The stage of a shake table has to ride above its motor, and four of these parts lift it off the linear guide blocks. They move with the stage.

- Below: a block with a top face of 69.85 mm across the travel and 47.7 mm along it. M4 screws come up through it on a 60.3 x 31.75 mm rectangle and reach in 8 mm.
- Above: the stage plate, 41.3 mm over the block. M6 screws come down on a 31.75 mm square and reach in 12.5 mm. Both patterns share one centre.
- Load: about 2.1 kN up or down in an emergency stop, and 450 N in normal use, with a 15 kg building whose centre is 300 mm above the stage.
- The stage shakes at 2.5 g, so mass counts.
- All four must match closely in height.
- 400 a year, for dry indoor use.

At 2.1 kN a solid block of this size would hardly be stressed, so the work lies in taking metal out without losing the threads. The part is 69.85 x 50.8 mm, milled from 6061 and 41.3 mm high.

A 28 mm hole runs right through. From below it opens to 44 mm for the first 20 mm. That pocket would break into the M6 holes if it went deeper: they lie 22.5 mm from the centre, and their drill points end about 22.4 mm above the bottom face. The M4 holes stand outside the pocket, near the ends.

This removes 0.12 kg from each spacer and nearly half a kilogram from the stage. Both end faces stay broad around their screws. Only these two faces and the height between them need care.

The part in FreeCAD (millimetres):

```python
"""Spacer."""

import math
import FreeCAD as App
import Part
from FreeCAD import Vector

BASE_T = 9.5
STAGE_T = 9.7
HEIGHT = 124
EDGE = 0.5
STAGE_Z = HEIGHT - STAGE_T
PITCH = {3: 0.5, 4: 0.7, 5: 0.8, 6: 1}
BLIND = {3: (8.5, 10.5), 4: (10, 12.5), 5: (13.5, 16), 6: (15, 18)}  # depth of thread, depth of drill
SHAFT_H = 38.1
SHAFT_Z = BASE_T + SHAFT_H
BLOCK_W = 69.85
BLOCK_TOP = 25.4
BLOCK_HOLES = (60.3, 31.75)
SPACER_L, SPACER_HOLES = 50.8, 31.75
SPACER_BORE, SPACER_POCKET, SPACER_POCKET_H = 28, 44, 20  # they keep the moving mass down
SPACER_H = STAGE_Z - SHAFT_Z - BLOCK_TOP
UP = Vector(0, 0, 1)
DOWN = Vector(0, 0, -1)
SIDES = (-1, 1)


def corners(w, l, z):
    return [Vector(i * w / 2, j * l / 2, z) for i in SIDES for j in SIDES]


def disc(d, z0, z1):
    return Part.makeCylinder(d / 2, z1 - z0, Vector(0, 0, z0))


def bored(shape, places, way, d, depth):
    return shape.cut([Part.makeCylinder(d / 2, depth, p, way) for p in places])


def drilled(shape, places, way, d, depth):
    """A blind hole that ends in the point of a 140 degree drill."""
    shape = bored(shape, places, way, d, depth)
    tip = d / 2 * math.tan(math.radians(20))
    return shape.cut([Part.makeCone(d / 2, 0, tip, p + way * depth, way) for p in places])


def tapped(shape, places, way, m):
    thread, drill = BLIND[m]
    shape = drilled(shape, places, way, m - PITCH[m], drill)
    return bored(shape, places, way, m, thread)


spacer = Part.makeBox(BLOCK_W, SPACER_L, SPACER_H, Vector(-BLOCK_W / 2, -SPACER_L / 2, 0))
spacer = spacer.makeFillet(EDGE, [e for e in spacer.Edges if e.BoundBox.ZLength > SPACER_H / 2])
spacer = spacer.cut(disc(SPACER_BORE, 0, SPACER_H))
spacer = spacer.cut(disc(SPACER_POCKET, 0, SPACER_POCKET_H))
spacer = tapped(spacer, corners(SPACER_HOLES, SPACER_HOLES, SPACER_H), DOWN, 6)
spacer = tapped(spacer, corners(*BLOCK_HOLES, 0), UP, 4)

result = spacer.removeSplitter()
Part.show(result)
```
